Covers the controller on the back of a mill's beam against chips, and carries the stop button. From the board's middle, with heights off the beam's back: the board is 130 × 72 mm and 5 mm up, with four M3 threaded posts at ±60 and ±30 mm whose tops are 31.6 mm up. The beam's back is 80 mm high and runs from −75 to 125 mm along, with 6.2 mm slots at ±10 mm. Four leads (5, 5, 5 and 2.8 mm thick) leave at −36, −11, 14 and 46 mm and need strain relief; the supply (42 mm), USB (14 mm) and switch inputs (round −28 mm) are reached from below. The drivers need air. The button, with a 16 mm thread, a head 16 mm high and 28 mm of depth below its panel, is struck downward with 150 N and should end about level with the beam's top. 600 a year.

Windows, notches, tie slots and keys in one shell would take many operations in sheet metal. At 600 a year a simple two-plate mould pays, in ABS with 3 mm walls and 2° of draft.

The button goes beyond the board's end, where there is depth for it. There the cover steps down to a shelf, which brings the button's head about level with the beam's top. Its 16.25 mm hole lies across the mould's pull, so it is drilled afterwards in a jig.

A 150 N blow shouldn't hang on four M3 screws, so two keys in the end wall beside the button reach 2.2 mm into the beam's slots. Their roots have 2 × 3 × 5.8 = 35 mm², or 4.3 MPa in shear.

Each lead leaves through an 18 × 25 mm window, which also lets warm air out, and is tied through a pair of slots below it. Three notches in the lower wall, with 3° sides, open to the sockets and to fresh air.

CAD program (build123d, mm):

```python
"""Controller cover. Closed on top and at both ends against chips; it carries the stop button, which is struck downward, and the leads' ties.
The origin is the middle of the board's underside, 5 mm off the beam's back; y points up, z away from the beam, and x to the left as seen from the mill's front."""

import math
from build123d import *

CLEAR = {3: 3.4, 4: 4.5, 5: 5.5}
LEAD_IN = 0.5  # chamfer on the keys' tips
CELL = 20
BEAM_CELLS = 4
BEAM_H = BEAM_CELLS * CELL
PCB_T = 1.6
SPINDLE_LEAD_D = 2.8
MOTOR_LEAD_D = 5
BOARD_BOLTS = (120, 3 * CELL)
SPACER_H = 5
STANDOFF_H = 25
DRIVER_X = (-36, -11, 14)
SOCKET_Y = 29
SPINDLE_SOCKET_AT = (46, SOCKET_Y)
INLET_X = 42
USB_X = 14
COVER_ENDS, COVER_T, COVER_R, COVER_EDGE_R, COVER_DRAFT = (-69, 122), 3, 6, 4.5, 2
SHELF_X, SHELF_Y = 72, 25.5  # the cover's left end is a shelf, on which the stop button stands level with the beam's top
COVER_KEYS, COVER_KEY = (-CELL / 2, CELL / 2), (5.8, 2.5)  # two keys in the beam's slots take a blow on the button
COVER_RIM, COVER_Z = 0.3 - SPACER_H, PCB_T + STANDOFF_H  # the rim just clears the beam
COVER_TOP = COVER_Z + COVER_T
COVER_WINDOW, COVER_WINDOW_Y, COVER_CUT_R = (18, 25), 20.5, 2  # for the leads, the drivers' trimmers and the warm air
COVER_NOTCHES, NOTCH_DRAFT = [(INLET_X, 13, 14.5), (USB_X, 14, 9), (-28, 50, 9.5)], 3  # place, width and top: supply, USB, inputs and fresh air
TIE_Y = 2
TIE_SLOT = (2, 4)
STOP_X = 103
STOP_Z = 14
STOP_HOLE = 16.25
DOWN = (Align.CENTER, Align.CENTER, Align.MAX)


def row(count, pitch):
    return [(k - (count - 1) / 2) * pitch for k in range(count)]


def polar(radius, angle):
    return radius * math.cos(math.radians(angle)), radius * math.sin(math.radians(angle))


def facing(origin, z_dir, x_dir=None):
    """A place whose z axis points along z_dir."""
    return Location(Plane(origin, x_dir=x_dir or ((0, 1, 0) if z_dir[0] else (1, 0, 0)), z_dir=z_dir))


STOP_SEAT = facing((STOP_X, SHELF_Y - (STOP_Z - COVER_RIM) * math.tan(math.radians(COVER_DRAFT)), STOP_Z), (0, *polar(1, COVER_DRAFT)), (1, 0, 0))
LEADS = [*[(x, MOTOR_LEAD_D) for x in DRIVER_X], (SPINDLE_SOCKET_AT[0], SPINDLE_LEAD_D)]


def cover_form(inset):
    """The cover's outside or, set in by its wall, its inside."""
    (right, left), half, root = COVER_ENDS, BEAM_H / 2 - inset, (SHELF_X - inset, SHELF_Y - inset)
    corners = [(right + inset, -half), (left - inset, -half), (left - inset, root[1]), root, (root[0], half), (right + inset, half)]
    with BuildPart() as p:
        with BuildSketch(Plane.XY.offset(COVER_RIM)) as s:
            Polygon(*corners, align=None)
            for corner in corners:
                fillet(s.vertices().sort_by_distance((*corner, 0))[0], COVER_R - COVER_T + inset if corner == root else COVER_R - inset)
        extrude(amount=COVER_TOP - inset - COVER_RIM, taper=COVER_DRAFT)
        fillet(p.faces().sort_by(Axis.Z)[-1].edges(), COVER_EDGE_R - inset)
    return p.part


def cover_notches():
    """The room of the notches in the cover's lower wall, drawn on outward."""
    with BuildPart() as p:
        with BuildSketch(Plane.XZ) as notches:
            for x, wide, top in COVER_NOTCHES:
                with Locations((x, COVER_RIM)):
                    Trapezoid(wide, top - COVER_RIM, 90 - NOTCH_DRAFT, align=(Align.CENTER, Align.MIN))
            fillet(notches.vertices().filter_by(lambda v: v.Y > 0), COVER_CUT_R)
        extrude(amount=BEAM_H)
    return p.part


def moulded_cover():
    """The cover as it leaves the mould."""
    with BuildPart() as p:
        add(cover_form(0))
        add(cover_form(COVER_T), mode=Mode.SUBTRACT)
        with Locations(*[(COVER_ENDS[1] - COVER_T / 2, y, COVER_RIM) for y in COVER_KEYS]):
            Box(COVER_T, *COVER_KEY, align=DOWN)
        chamfer(p.edges().group_by(Axis.Z)[0].filter_by(Axis.X), LEAD_IN)
        fillet(p.edges().filter_by(Axis.X).filter_by_position(Axis.Z, COVER_RIM, COVER_RIM).filter_by_position(Axis.X, COVER_ENDS[1] - COVER_T, COVER_ENDS[1]), COVER_T / 4)
        with BuildSketch(Plane.XY.offset(COVER_Z)):
            with GridLocations(*BOARD_BOLTS, 2, 2):
                Circle(CLEAR[3] / 2)
            for x, d in LEADS:
                with Locations((x, COVER_WINDOW_Y)):
                    RectangleRounded(*COVER_WINDOW, COVER_CUT_R)
                with Locations(*[(x + u, TIE_Y) for u in row(2, d + TIE_SLOT[0])]):
                    RectangleRounded(*TIE_SLOT, COVER_T / 4)
        extrude(amount=COVER_T, mode=Mode.SUBTRACT)
        add(cover_notches(), mode=Mode.SUBTRACT)
    return p.part


with BuildPart() as p:
    add(moulded_cover())
    with Locations(STOP_SEAT):
        Hole(STOP_HOLE / 2, 2 * COVER_T)

result = p.part
```
